In a 200 V servo motor with class F insulation (155 °C), this part keeps the coil off the steel on one side of a stator tooth. Seen from the tooth's middle plane, the steel side lies at 5 mm and runs from the shoe at radius 44.4 to the yoke at 53.5, with 0.5 mm fillets in both corners; the shoe ends 9 mm from that plane and the next segment begins at 14.3 mm along the yoke. The core is 50 mm long, an end insulator with a 2.4 mm high rebate sits on each end, the coil lies in six rows at 1.35 mm pitch, and the maker's plastic sections are 0.5 mm thick at least; 960,000 pieces a year.

PPSU keeps its strength well above 155 °C and can be drawn as a channel, which is then only cut to length. At 960,000 a year that avoids folding each piece.

The wall is 0.5 mm, the thinnest the maker can draw. The channel is 9.1 mm wide outside and fits between shoe and yoke. Inside it leaves 8.1 mm, exactly six rows at 1.35. Its outer corners have a 1 mm radius, so they clear the steel's 0.5 mm fillets.

One leg reaches 6 mm along the shoe, 2 mm past its edge. The other reaches 8.5 mm along the yoke and stops 0.8 mm before the next segment. The length is 54 mm, so 2 mm stands out at each end of the core inside the 2.4 mm rebate. From wire to steel the path is then 2 + 0.5 = 2.5 mm.

CAD program (FreeCAD, mm):

```python
"""Slot liner. A channel that lines one side of the tooth, and stands out at both ends."""

import math
import FreeCAD as App
import Part
from FreeCAD import Vector

SLOTS = 12
SHEET = 0.5
SHEETS = 100
TOOTH_W = 10
SHOE_W = 18
SHOE_BACK = 44.4
WIRE_PITCH = 1.35
ROWS = 6
LINER_T = 0.5  # the thinnest channel that can be drawn; creased film is half as thick
LINER_OUT = 2
STACK = SHEET * SHEETS
LINER_L = STACK + 2 * LINER_OUT
YOKE_FACE = SHOE_BACK + 2 * LINER_T + ROWS * WIRE_PITCH


def lean(height, angle):
    return height * math.tan(math.radians(angle))


def outline(corners, z=0):
    """A face from square corners (x, y), or (x, y, radius) where they are rounded."""
    points = [Vector(corner[0], corner[1], z) for corner in corners]
    starts, ends, arcs = [], [], []
    for i, corner in enumerate(corners):
        point = points[i]
        if len(corner) == 2:
            starts.append(point)
            ends.append(point)
            arcs.append(None)
            continue
        radius = corner[2]
        back = (points[i - 1] - point).normalize() * radius
        ahead = (points[(i + 1) % len(points)] - point).normalize() * radius
        middle = point + (back + ahead) * (1 - math.sqrt(0.5))
        starts.append(point + back)
        ends.append(point + ahead)
        arcs.append(Part.Arc(point + back, middle, point + ahead).toShape())

    edges = []
    for i, arc in enumerate(arcs):
        if arc:
            edges.append(arc)
        edges.append(Part.LineSegment(ends[i], starts[(i + 1) % len(starts)]).toShape())
    return Part.Face(Part.Wire(edges))


def liner_legs():
    """How far the liner reaches from the tooth along the shoe and along the yoke."""
    return SHOE_W / 2 + 2 - TOOTH_W / 2, lean(YOKE_FACE, 180 / SLOTS) - 0.8 - TOOTH_W / 2


side, (short, long), t = TOOTH_W / 2, liner_legs(), LINER_T
liner = outline([(SHOE_BACK, side + short), (SHOE_BACK, side, 2 * t), (YOKE_FACE, side, 2 * t), (YOKE_FACE, side + long), (YOKE_FACE - t, side + long),
                 (YOKE_FACE - t, side + t, t), (SHOE_BACK + t, side + t, t), (SHOE_BACK + t, side + short)], -LINER_L / 2).extrude(Vector(0, 0, LINER_L))

result = liner
Part.show(result)
```
